- Joins two neighbouring AA cells in series at one end of a toy's battery bay: the plus pole of one, the minus spring of the other.
- Needed: 400,000 a year, two per toy.
- Datum: midway between the two cells' axes, at their height, on the bay's end wall.
- Cell axes at x = ±7.5 mm. The plus pole, 5.1 mm across, ends 1.4 mm from the wall.
- The spring on the other axis is 5.5 mm outside and 4.5 mm inside. It is soldered to the contact and presses with about 4 N.
- A slot, open at the bottom, holds the plate's edges; it is 26.0 mm wide at the roof and slightly wider at its mouth. The roof is 7.7 mm above the axes and 1.6 mm thick, with an opening 3.6 x 1 mm at x = 0.
- The contact must work either way round and stay in when cells are changed.
- Up to 0.4 A, indoor air.

Contact and spring seat have to sit at both cell positions, because the same piece serves both ends of the bay. I stamp it from 0.4 mm DC01 strip, nickel plated so that it solders and resists tarnish.

- The plate is 25.8 x 14.6 mm and has to slide up the slot until it meets the roof. Its play there is 26.0 - 25.8 = 0.2 mm, or 0.1 mm a side. A 26 mm plate has none, and jams short of the roof if it is slightly too wide or the slot slightly too narrow.
- Two equal dimples, 1 mm high, lie at ±7.5 mm. One reaches the plus pole: 0.4 + 1 = 1.4 mm from the wall. The other is 4.4 mm across at its foot and centres the spring's 4.5 mm bore.
- A 3 mm wide tag in the middle passes through the roof and is bent over it with a 0.4 mm inside radius. That locks the plate without a screw. The tag needs no lead, so it ends 2.4 mm beyond the bend.
- The corners beside the tag are rounded by 0.3 mm, where bending would start a tear.

The model, in CadQuery:

```python
"""Bridge contact, drawn lying flat: the origin is the datum on the end wall, y points up to the roof and z into the bay."""

import cadquery as cq

WALL = 1.6
CLOTH_T = 2
PLATE_T = WALL
PLATE_Z = CLOTH_T + PLATE_T
PLATE_RISE = 2
BASE_Z = PLATE_Z + PLATE_RISE
FLOOR_T = 1.4
FLOOR_Z = BASE_Z + FLOOR_T
CELL_PITCH = 15
CELL_Z = FLOOR_Z + 7.5
BAY_ROOF_Z = CELL_Z + 7.7
CONTACT_T, CONTACT_H, END_CONTACT_W = 0.4, 14.6, 11
DIMPLE_D, DIMPLE_H = 2.4, 1
TAG_W, TAG_BEND = 3, 0.4  # a tag passes the bay's roof and is bent over
BRIDGE_TAG_L = 2.4
PLAY = 0.2  # between the plate's edges and its slot, at the roof
CONTACT_TOP = BAY_ROOF_Z - CELL_Z
TAG_KNEE = CONTACT_TOP + WALL - TAG_BEND

BRIDGE_DIMPLES = [(-CELL_PITCH / 2, 0), (CELL_PITCH / 2, 0)]

width = CELL_PITCH + END_CONTACT_W - PLAY

plate = (
    cq.Workplane("XY")
    .center(0, CONTACT_TOP - CONTACT_H / 2)
    .rect(width, CONTACT_H)
    .extrude(CONTACT_T)
    .edges("|Z")
    .fillet(0.5)
)
stem = cq.Workplane("XY").rect(TAG_W, TAG_KNEE, centered=(True, False)).extrude(CONTACT_T)
plate = (
    plate.union(stem)
    .edges("|Z")
    .edges(cq.selectors.BoxSelector((-TAG_W, CONTACT_TOP - 0.01, -1), (TAG_W, CONTACT_TOP + 0.01, 1)))
    .fillet(0.3)
)

# dimples pressed through the sheet, with 45 degree flanks
cone = cq.Solid.makeCone(DIMPLE_D / 2 + DIMPLE_H, DIMPLE_D / 2, DIMPLE_H)
dimples = cq.Workplane("XY").pushPoints(BRIDGE_DIMPLES).eachpoint(lambda loc: cone.moved(loc), True)
plate = plate.union(dimples.translate((0, 0, CONTACT_T))).cut(dimples)

# the tag: bent over the bay's wall once it is in
bend = (
    cq.Workplane("XZ", origin=(0, TAG_KNEE, 0))
    .center(0, CONTACT_T / 2)
    .rect(TAG_W, CONTACT_T)
    .revolve(90, (0, -TAG_BEND - CONTACT_T / 2), (-1, -TAG_BEND - CONTACT_T / 2))
)
leg = cq.Plane(origin=(0, TAG_KNEE + TAG_BEND, -TAG_BEND), xDir=(1, 0, 0), normal=(0, 1, 0))
tag = (
    cq.Workplane(leg)
    .rect(TAG_W, BRIDGE_TAG_L, centered=(True, False))
    .extrude(CONTACT_T)
    .edges("|Y")
    .edges("<Z")
    .fillet(1)
)

result = plate.union(bend).union(tag)
```
